The black ABS rear cover of a carrier gets a bright yellow field on its left side, so that people see the vehicle. x runs aft from the wheel axle, y outward from the centre line, z up from the floor (mm).

- Cover surface: flat at y 305 for z 96, leaning in by 3° above that. From x 280 it turns round a corner of R150 (at z 96).
- Clear of: screw recesses up to z 112.5, and a bevel that starts at z 213.
- The front cover's field meets it at x 0, with a visible gap of 1.
- A wheel arch of R100 stands out of the cover, centred at x 0, z 82.
- At the tail a pocket opens from y 247 inward, at z 151 to 205.
- Colour must survive scuffs. Rack legs pass about 40 away, so it should stand out by no more than 3.
- 300 a year.

Paint on the cover would need masking and would show black at the first scratch. A bonded panel of yellow ABS is coloured right through, and expands like the cover beneath it.

At 300 a year a mould isn't worth its price. The panel is cut by laser from 1.5 mm sheet and bent hot round the corner. With a glue line of 0.1 it stands out by 1.6.

It runs from z 116 to 211, between the recesses and the bevel. At the front it ends 0.5 behind the axle, half of the gap. The wheel arch is cut out at R100.2. The panel follows the corner for 47° and stops about 11 before the pocket, measured along the cover. That end is raked by 5°, and its two corners have R7, so that no sharp point can lift.

The model, in build123d:

```python
"""Rear left panel. Here x runs forward from the wheel axle, so the panel lies at -x; y and z are as in the brief."""

import functools
from math import cos, radians, sin, sqrt, tan
from build123d import *

END_R, HALF_W, CORNER_R = 470, 305, 150
CORNER_Y = HALF_W - CORNER_R
CORNER_X = sqrt((END_R - CORNER_R) ** 2 - CORNER_Y**2)
BELT = 96
SHOULDER = 213
COVER_TOP = 229
LEAN = 3
BEVEL = 40
EDGE_R = 6
SEAM = 0.5
PANEL_T, PANEL_BOND, PANEL_LOW, PANEL_HIGH, PANEL_R = 1.5, 0.1, 116, 211, 7
PANEL_TAIL = (47, 3, 5)
ARCH_Z = 82
ARCH_R = 100
ARCH_Y = 312
ARCH_GAP = 0.2
CUT, COMMON = Mode.SUBTRACT, Mode.INTERSECT


def polar(r, angle):
    return r * cos(radians(angle)), r * sin(radians(angle))


def plan(inset=0.0, half_w=HALF_W, corner=CORNER_R, end=END_R):
    """The body seen from above: two arcs about the turning axis, blended into the sides."""
    with BuildSketch() as outline:
        Circle(end - inset)
        Rectangle(2 * end + 10, 2 * (half_w - inset), mode=COMMON)
        fillet([v for v in outline.vertices() if abs(v.Y) > 1], corner - inset)
    return outline.sketch


def lean_at(z):
    return max(z - BELT, 0) * tan(radians(LEAN))


def facing(origin, normal):
    """A plane on an upright wall: x level, y up, z out of the wall."""
    return Plane(origin, x_dir=Vector(0, 0, 1).cross(Vector(normal)), z_dir=normal)


def on_wall(x, y, heading, z, inset=0.0, leaning=True):
    """The plane on the body's wall at height z, over the point x, y of its outline."""
    tip = radians(LEAN) if leaning and z > BELT else 0
    nx, ny = polar(1, heading)
    normal = Vector(nx * cos(tip), ny * cos(tip), sin(tip))
    return facing(Vector(x - nx * lean_at(z), y - ny * lean_at(z), z) - normal * inset, normal)


def on_corner(turn, side, z, inset=0.0, leaning=True):
    """On a corner at the -x end (here the tail), turn degrees round from the side."""
    dx, dy = polar(CORNER_R, side * (90 + turn))
    return on_wall(-CORNER_X + dx, side * CORNER_Y + dy, side * (90 + turn), z, inset, leaning)


@functools.cache
def skin(inset=0.0, foot=BELT):
    """The covers' outer body, or the one that lies inset inside it."""
    lean, bevel = radians(LEAN), radians(BEVEL)
    knee = SHOULDER - inset * sin((bevel + lean) / 2) / cos((bevel - lean) / 2)
    at = lambda z: inset / cos(lean) + (z - BELT) * tan(lean)
    with BuildPart() as body:
        extrude(Plane.XY.offset(foot) * plan(at(foot)), knee - foot, taper=LEAN)
        extrude(Plane.XY.offset(knee) * plan(at(knee)), COVER_TOP - inset - knee, taper=BEVEL)
        fillet([e for e in body.edges() if e.bounding_box().size.Z < 0.01 and e.center().Z > foot + 1], EDGE_R - inset)
    return body.part


def outline_of(points, radius=0.0, sharp=(), plane=Plane.XY):
    """A polygon with rounded corners, but for those whose numbers are in sharp."""
    with BuildSketch(plane) as outline:
        with BuildLine():
            Polyline(*points, close=True)
        make_face()
        if radius:
            fillet([outline.vertices().sort_by_distance((*p, 0))[0] for k, p in enumerate(points) if k not in sharp], radius)
    return outline.sketch


end = PANEL_TAIL
side = 1

turn, reach, rake = end
height = PANEL_HIGH - PANEL_LOW
corners = [(reach, 0), (reach - height * tan(radians(rake)), height), (-END_R, height), (-END_R, 0)]
outline = outline_of([(side * u, v) for u, v in corners], PANEL_R, sharp=(2, 3), plane=on_corner(turn, side, PANEL_LOW, leaning=False))
with BuildPart() as panel:
    extrude(outline, HALF_W, both=True)
    add(skin(-PANEL_T - PANEL_BOND), mode=COMMON)
    add(skin(-PANEL_BOND, BELT - 10), mode=CUT)
    split(bisect_by=Plane.YZ.offset(-SEAM), keep=Keep.BOTTOM)
    with Locations((0, 0, ARCH_Z)):
        Cylinder(ARCH_R + ARCH_GAP, 2 * ARCH_Y, rotation=(90, 0, 0), mode=CUT)

result = panel.part
```
